- Holds a mapping laser and a protective cap above a low robot's nose. Heights are from the ground.
- Behind it stands a steel bracket up to height 160, with a slot for two M6 screws that lets the height be set. The screws sit at 115 and 133.
- On its front face a laser's shelf is held by two M4 screws at 148 and 160.
- The cap lies on top at 256.5, held by two M4 screws from above, 13 apart across the robot.
- The laser's axis is 38 ahead of the front face and it looks all round, so whatever stands behind it is lost to view.
- It passes a hood at 192 through an opening 28 wide and 21 deep.
- Someone may lean on the cap: 200 N at height 264.
- 300 a year.

The post should be narrow, since it shades the laser. At 25 wide and 38 away it hides 36 degrees, all toward the robot's own load.

A lean on the cap bends it most at the upper M6 screw: 200 N x 131 mm = 26 N m. A 25 x 10 flat bar with a 6 hole through it has 317 mm³ there, so it sees 83 MPa. 6061-T6 yields at about 240, and the bar needs nothing but sawing to 150, tapping and paint.

All threads are in the post. The M6 and M4 ones go right through its 10 thickness, so bracket and shelf need only clearance holes, and no nuts have to be held behind the hood. The two M4 holes in the top are 10 deep and lie across the wide side, where the bar has room for them. The post's height is set in the bracket's slot, so its length needs no close tolerance.

CAD program (FreeCAD, mm):

```python
"""Mast post."""

import FreeCAD as App
import Part
from FreeCAD import Vector

SIDES = (-1, 1)
UP = Vector(0, 0, 1)
FORE = Vector(0, 1, 0)
PITCH = {3: 0.5, 4: 0.7, 5: 0.8, 6: 1, 8: 1.25, 10: 1.5, 12: 1, 18: 1}  # 12 and 18 are fine threads
MAST_TOP = 272.5
CAP_H = 16
POST_W = 25
POST_T = 10
POST_L = 150
POST_TOP = MAST_TOP - CAP_H
POST_CLAMPS, POST_SHELF = (115, 133), (148, 160)  # screw heights


def pair(width):
    return [x * width / 2 for x in SIDES]


def blind_hole(place, d, depth):
    """Tapped to depth; the drill goes on, and ends in its point."""
    core, more = d - PITCH[d], 2.5 * PITCH[d]
    thread = Part.makeCylinder(d / 2, depth, place, -UP)
    drill = Part.makeCylinder(core / 2, more, place - UP * depth, -UP)
    point = Part.makeCone(core / 2, 0, 0.3 * core, place - UP * (depth + more), -UP)
    return thread.multiFuse([drill, point])


post = Part.makeBox(POST_W, POST_T, POST_L, Vector(-POST_W / 2, -POST_T / 2, POST_TOP - POST_L))
for z in POST_CLAMPS:
    post = post.cut(Part.makeCylinder(6 / 2, POST_T, Vector(0, POST_T / 2, z), -FORE))
for z in POST_SHELF:
    post = post.cut(Part.makeCylinder(4 / 2, POST_T, Vector(0, POST_T / 2, z), -FORE))
for x in pair(13):
    post = post.cut(blind_hole(Vector(x, 0, POST_TOP), 4, 10))

result = post.removeSplitter()
Part.show(result)
```
